Please design the hood over a mobile robot's computer. Take the middle plane, the robot's rear face and the frame's top as datums.

It drops over two angles whose outer faces are 497 mm apart, with M4 threads 105 and 285 mm from the rear and 20 mm up. The rear wall, a separate part also 497 mm wide, reaches 293 mm up and has M4 nuts in its sides 15 mm from the rear, at heights of 85 and 235 mm. The card cage inside reaches 287 mm up and 196 mm forward.

In front, a flat cover 100 mm above the frame ends 312 mm from the rear, and the hood must meet it. An arm works above that cover, so at the top the hood may reach no more than 265 mm forward. Height limit 325 mm. It comes off often. One a year.

The hood has to lift off in one piece, so I make it from one blank of 1.5 mm 5052, laser-cut, folded and painted. Two bends give the top and both sides, 501 mm wide outside. That leaves 498 mm inside, so the hood has 0.5 mm of play on each side over the angles and the rear wall, which the screws draw up. At 500 mm outside it would be exactly as wide inside as they are, and with its paint on it would bind. The top lies 295 mm above the frame and clears the card cage.

The front has to start 311 mm from the rear at cover height, yet leave the arm its room higher up. I lean it back, so that the top is only 238 mm long. This sloping front is a flap that hangs from a third bend. It is 497 mm wide and fits between the sides with 0.5 mm of gap at each edge, and the sides are cut along the same slope, so no welding is needed. Its lower edge is free and simply ends at the cover.

Eight 5 mm holes take the M4 screws, four on each side, all within reach from outside.

The model, in build123d:

```python
"""Hood. x runs to the rear and z up from the floor: the robot's rear face lies at x = 365, the frame's top at z = 245 and the middle plane at y = 0."""

from build123d import *

PROFILE = 30
FRAME_FRONT, FRAME_REAR, FRAME_TOP = -345, 365, 245
HALF_WIDTH = 250.5  # the hood's, outside: 0.5 of play on each side over the angles and the rear wall
CROSS_X = (FRAME_FRONT + PROFILE / 2, FRAME_REAR - PROFILE / 2)
SHEET = 1.5
COVER_TOP = 345
HOOD_FRONT, HOOD_BROW, HOOD_TOP = 54, 127, 540
HOOD_SCREW_X = (80, 260)
COVER_SCREW_Z = 265
BACK_SCREW_Z = (330, 480)
UP = (0, 0, 1)
REAR = (1, 0, 0)
FAR = (0, 1, 0)
BELOW = (Align.CENTER, Align.CENTER, Align.MAX)
CUT = Mode.SUBTRACT


def spot(x, y, z, way=UP, along=None):
    """A place on a face; its z axis points out of the material."""
    return Plane((x, y, z), x_dir=along or (FAR if abs(way[0]) > 0.9 else Vector(REAR) - Vector(way) * way[0]), z_dir=way).location


def drill(spots, d, depth):
    with Locations(*spots):
        Cylinder(d / 2, depth, align=BELOW, mode=CUT)


def prism(corners, z0, z1, plane=Plane.XY, mode=Mode.ADD):
    """A polygon, extruded; a corner's third number is its radius."""
    with BuildSketch(mode=Mode.PRIVATE) as outline:
        Polygon(*[c[:2] for c in corners], align=None)
        for c in corners:
            if len(c) > 2:
                fillet(outline.vertices().sort_by_distance((*c[:2], 0))[0], c[2])
    extrude(plane.offset(z0) * outline.sketch_local, z1 - z0, dir=plane.z_dir, mode=mode)


def folded(path, t, z0, z1, plane=Plane.XY):
    """Sheet that lies to the left of path, bent with an inside radius of one thickness."""
    points = [Vector(p) for p in path]
    runs = [(b - a).normalized() for a, b in zip(points, points[1:])]
    one, other = [], []
    for p, a, b in zip(points, [runs[0], *runs], [*runs, runs[-1]]):
        q = p + Vector(-a.Y - b.Y, a.X + b.X) * (t / (1 + a.dot(b)))
        turn = a.cross(b).Z
        radii = ((), ()) if abs(turn) < 1e-9 else ((2 * t,), (t,)) if turn > 0 else ((t,), (2 * t,))
        one.append((p.X, p.Y, *radii[0]))
        other.append((q.X, q.Y, *radii[1]))
    prism(one + other[::-1], z0, z1, plane)


SIDES = (-1, 1)
BACK_SIDES = [spot(CROSS_X[1], s * HALF_WIDTH, z, (0, s, 0)) for s in SIDES for z in BACK_SCREW_Z]
HOOD_SCREWS = [spot(x, s * HALF_WIDTH, COVER_SCREW_Z, (0, s, 0)) for s in SIDES for x in HOOD_SCREW_X]

brow, foot = Vector(HOOD_BROW, HOOD_TOP), Vector(HOOD_FRONT, COVER_TOP)
slope = (foot - brow).normalized()
notch = brow + slope * 5
with BuildPart() as part:
    folded([(HALF_WIDTH, FRAME_TOP + 0.5), (HALF_WIDTH, HOOD_TOP), (-HALF_WIDTH, HOOD_TOP), (-HALF_WIDTH, FRAME_TOP + 0.5)], SHEET, HOOD_FRONT, FRAME_REAR, Plane.YZ)
    prism([(HOOD_FRONT, COVER_TOP), (notch.X, notch.Y), (HOOD_BROW + 4, notch.Y), (HOOD_BROW + 4, HOOD_TOP), (HOOD_FRONT, HOOD_TOP)], -HALF_WIDTH, HALF_WIDTH, Plane.XZ, CUT)
    folded([(HOOD_BROW + 10, HOOD_TOP), brow, foot], SHEET, 5 - HALF_WIDTH, HALF_WIDTH - 5, Plane.XZ)
    folded([notch, foot], SHEET, 2 - HALF_WIDTH, HALF_WIDTH - 2, Plane.XZ)
    drill(HOOD_SCREWS + BACK_SIDES, 5, SHEET)

result = part.part
```
